Between two plates of a robot's sensor deck, 22 mm apart, a post is needed that does two jobs. It carries the upper plate on an M4 screw that passes down into a thread in the lower one. It's also the stop for a sensor boom: the boom turns about a vertical axis 19 mm behind the post and 40 mm to its side, is 13.5 mm thick with its centre line 14 mm above the lower plate, and should stop about 50 degrees inward from straight ahead. A 20 N push at the boom's end arrives here as roughly 100 N. Each robot takes two, and we build one.

A plain round tube does both jobs, since the boom can meet it from any direction. It is turned from 6061 bar and faced to 22 mm, which sets the gap between the plates.

The 4.5 mm bore lets the M4 screw pass freely. The outside diameter fixes where the boom stops: at 7 mm, the boom's flank meets the tube at 51 degrees. It also leaves a 1.25 mm wall around the screw.

Clamped between the plates, the tube is held at both ends. Even if the ends only propped it, a 100 N push 14 mm up would make 100 × 14 × 8 / 22 = 0.5 N m where the boom touches, and that gives some 18 MPa in the tube alone, without counting the screw inside it.

The part in FreeCAD (millimetres):

```python
"""Pillar."""

import FreeCAD as App
import Part
from FreeCAD import Vector

CLEAR = {3: 3.4, 4: 4.5, 5: 5.5, 6: 6.6}  # ISO 273 clearance holes
BOOM_PLATE_TOP = 235
BOARD_PLATE_T = 3
BOARD_PLATE_TOP = 260
PILLAR_D = 7
PILLAR_L = BOARD_PLATE_TOP - BOARD_PLATE_T - BOOM_PLATE_TOP
outside = PILLAR_D
bore = CLEAR[4]
length = PILLAR_L

piece = Part.makeCylinder(outside / 2, length)
piece = piece.cut(Part.makeCylinder(bore / 2, length + 2, Vector(0, 0, -1)))

result = piece
Part.show(result)
```
